An operator's box stands on a column beside an assembly machine. This piece closes its front, bottom and top, carries the controls and takes the box's weight. 20 a year; indoors.

- Box back: one folded piece, 190 mm high, with sides 247 mm apart inside. Its back's inner face is 98.5 mm behind the box's front face. The two are welded together. The back has a hatch, 190 mm wide and 130 mm high, with a screwed lid; the controls are fixed and wired through it.
- Column: a flange Ø92 under the middle of the box's floor, with a 40 mm cable way and four M5 clearance holes on radius 39, at 45°. Screws come from below.
- Touch panel: cut-out 158 x 92, bezel 172 x 106, 30 mm deep.
- Three buttons for 22.3 mm holes, 45 mm deep: an emergency stop with a Ø40 head, start and reset with Ø29 heads. The stop must not be hit in mistake for start.

One sheet folded twice gives floor, front and roof, so the face the operator sees has no seam. It is 1.5 mm steel DC01, laser-cut with all its openings and bent to a 1.5 mm inside radius. At 247 mm wide it fits between the back piece's sides, and its rear corners are rounded 2 mm to clear that piece's bends.

The touch panel sits centred, 125 mm above the floor; the buttons are in a row at 35 mm. That leaves 17 mm between the bezel and the stop's head. The stop is 70 mm from start, while start and reset are 50 mm apart, so the red head stands by itself.

Sheet this thin holds no useful thread. The four floor holes are 6.4 mm, for pressed-in M5 nuts. The box is painted after welding.

The part in build123d (millimetres):

```python
"""Box front."""

import math
from functools import cache
from build123d import *

def cos(degrees):
    return math.cos(math.radians(degrees))


def sin(degrees):
    return math.sin(math.radians(degrees))


def polar(radius, angle, centre=(0, 0)):
    return centre[0] + radius * cos(angle), centre[1] + radius * sin(angle)


def both(size, middle=0):
    return middle - size, middle + size


DOWN = (0, 0, -1)
RIGHT = (1, 0, 0)
FRONT = (0, -1, 0)
BACK = (0, 1, 0)
HANGING = (Align.CENTER, Align.CENTER, Align.MAX)
CLINCH = {3: (4.2, 6.35, 1.5), 4: (5.4, 7.9, 2), 5: (6.4, 8.7, 2)}  # hole, body, height
BOX_W = 250
BOX_DEEP = 100
BOX_H = 190
BOX_T = 1.5
BOX_SCREWS, COLUMN_BORE = [polar(39, 45 + 90 * k) for k in range(4)], 40
SCREEN_AT = (0, 125)
SCREEN_CUT = (158, 92)
BUTTONS = ((25, 35), (-45, 35), (-95, 35))
BUTTON_HOLE = 22.3


def seats(way, level, points):
    """Places on a face that looks along way and lies at level; points give the other two coordinates in the order x, y, z."""
    axis = [abs(c) for c in way].index(1)
    return [Plane((*p[:axis], level, *p[axis:]), x_dir=BACK if axis == 0 else RIGHT, z_dir=way).location for p in points]


def block(xs, ys, zs, mode=Mode.ADD):
    with Locations((min(xs), min(ys), min(zs))):
        Box(*(max(span) - min(span) for span in (xs, ys, zs)), align=Align.MIN, mode=mode)


def drilled(places, d, depth):
    with Locations(*places):
        Cylinder(d / 2, depth, align=HANGING, mode=Mode.SUBTRACT)


def outline(points, plane=Plane.XY):
    """A closed sketch through points; a third number rounds that corner."""
    with BuildSketch(plane) as sketch:
        with BuildLine():
            Polyline(*[p[:2] for p in points], close=True)
        make_face()
        for p in points:
            if len(p) == 3:
                fillet(sketch.vertices().sort_by_distance((p[0], p[1], 0))[0], p[2])
    return sketch.sketch


def channel(width, depth, t, r):
    """The section of a folded U: its web lies on v = 0, its legs rise to depth."""
    w = width / 2
    return [(-w, depth), (-w, 0, r + t), (w, 0, r + t), (w, depth), (w - t, depth), (w - t, t, r), (t - w, t, r), (t - w, depth)]


@cache
def make_box_front():
    """Floor, front and roof."""
    section = [(depth - BOX_DEEP / 2, z + BOX_H / 2, *r) for z, depth, *r in channel(BOX_H, BOX_DEEP - BOX_T, BOX_T, BOX_T)]
    with BuildPart() as front:
        extrude(outline(section, Plane.YZ), BOX_W / 2 - BOX_T, both=True)
        fillet(front.edges().filter_by(Axis.Z).group_by(Axis.Y)[-1], 2)
        drilled(seats(DOWN, 0, BOX_SCREWS), CLINCH[5][0], BOX_T)
        drilled(seats(DOWN, 0, [(0, 0)]), COLUMN_BORE, BOX_T)
        drilled(seats(FRONT, -BOX_DEEP / 2, BUTTONS), BUTTON_HOLE, BOX_T)
        block(both(SCREEN_CUT[0] / 2, SCREEN_AT[0]), both(BOX_T, -BOX_DEEP / 2), both(SCREEN_CUT[1] / 2, SCREEN_AT[1]), Mode.SUBTRACT)
    return front.part


result = make_box_front()
```
